- The roof and back of a flail mower's cutting head. It turns cuttings and stones down to the ground.
- Datum: the head's pivot axis, with the head level. It mows turned 34.5° down about this axis, and lifts to 19° above level. "Ahead" is toward the front.
- Rotor axis: 400 mm ahead, at datum height. Blade tips sweep a radius of 135 mm.
- It is welded between two side plates, 810 mm apart inside.
- A crossbeam is welded to its back. The beam's front face is upright, 224.5 mm ahead, from 18 mm below the datum to 62 mm above. It carries the head's twisting loads.
- Two pivot arms and two lift levers, all of 10 mm plate, reach round the beam and are welded to the back too. They start 30 mm below the datum; the arms end 74 mm above it, the levers 82 mm.
- Front flaps hang on a rod 479 mm ahead and 268 mm up; the rear flap on one 240 mm ahead and 172 mm down. Their eyes are 18 mm across. Flaps must swing outward but never flip over their rods.
- Stone strikes, wet grass, outdoor storage. 200 a year.

One folded sheet can do all of this, with no seam for grass to catch on. I use 3 mm S235, laser-cut and given four bends across its 810 mm width. The crossbeam takes the twist, so the sheet has mainly stones and cuttings to resist.

The back is an upright flat, 120 mm between bend lines, so the 80 mm crossbeam lies fully against it, and so do the arms and levers. Its inner face is 172.5 mm from the rotor axis, which leaves 38 mm past the blade tips. The sloping roof leaves about 43 mm.

Both edges end in lips that act as flap stops. The front lip passes 14.5 mm above its rod's axis and reaches 15 mm beyond it. The rear lip runs 30 mm behind its rod. A flap thrown up meets the lip before dead centre and falls back shut. This holds at every height of the head; the front flap has least to spare, 16° with the head fully raised. The eyes keep at least 5 mm of air under either lip.

The part in FreeCAD (millimetres):

```python
"""Head shell, drawn from the pivot's axis: x runs to the rear, y up, z across the head."""

import math
import FreeCAD as App
import Part
from FreeCAD import Vector

HEAD_W = 810
SHELL, SHELL_T, SHELL_BEND = [(-494, 284), (-448, 284), (-226, 85), (-226, -35), (-255, -150), (-210, -160)], 3, 4  # both lips stop the flaps short of dead centre


def outline(corners):
    """A face through corners (x, y); a third number rounds that corner."""
    points, arcs = [Vector(c[0], c[1], 0) for c in corners], []
    for k, corner in enumerate(corners):
        here, radius = points[k], corner[2] if len(corner) > 2 else 0
        if not radius:
            arcs.append((here, None, here))
            continue
        back, ahead = (points[k - 1] - here).normalize(), (points[(k + 1) % len(points)] - here).normalize()
        half = back.getAngle(ahead) / 2
        crown = here + (back + ahead).normalize() * (radius * (1 / math.sin(half) - 1))
        reach = radius / math.tan(half)
        arcs.append((here + back * reach, crown, here + ahead * reach))
    edges = []
    for (_, _, last), (start, crown, end) in zip(arcs[-1:] + arcs, arcs):
        if (start - last).Length > 1e-6:
            edges.append(Part.LineSegment(last, start).toShape())
        if crown is not None:
            edges.append(Part.Arc(start, crown, end).toShape())
    return Part.Face(Part.Wire(edges))


def beside(line, offset):
    """The corners of a line that runs offset to the left of line; their radii follow."""
    points, out = [Vector(p[0], p[1], 0) for p in line], []
    ways = [(b - a).normalize() for a, b in zip(points, points[1:])]
    for corner, here, before, after in zip(line, points, ways[:1] + ways, ways + ways[-1:]):
        middle = (before + after).normalize()
        place = here + Vector(-middle.y, middle.x, 0) * (offset / middle.dot(after))
        radius = [corner[2] - math.copysign(1, before.cross(after).z) * offset] if len(corner) > 2 else []
        out.append((place.x, place.y, *radius))
    return out


def folded(line, thickness, bend):
    """The section of a folded sheet about its middle line, with the inner radius bend."""
    line = [line[0], *((*p, bend + thickness / 2) for p in line[1:-1]), line[-1]]
    return outline(beside(line, thickness / 2) + beside(line, -thickness / 2)[::-1])


section = folded(SHELL, SHELL_T, SHELL_BEND)
section.translate(Vector(0, 0, -HEAD_W / 2))
shell = section.extrude(Vector(0, 0, HEAD_W))

result = shell
Part.show(result)
```
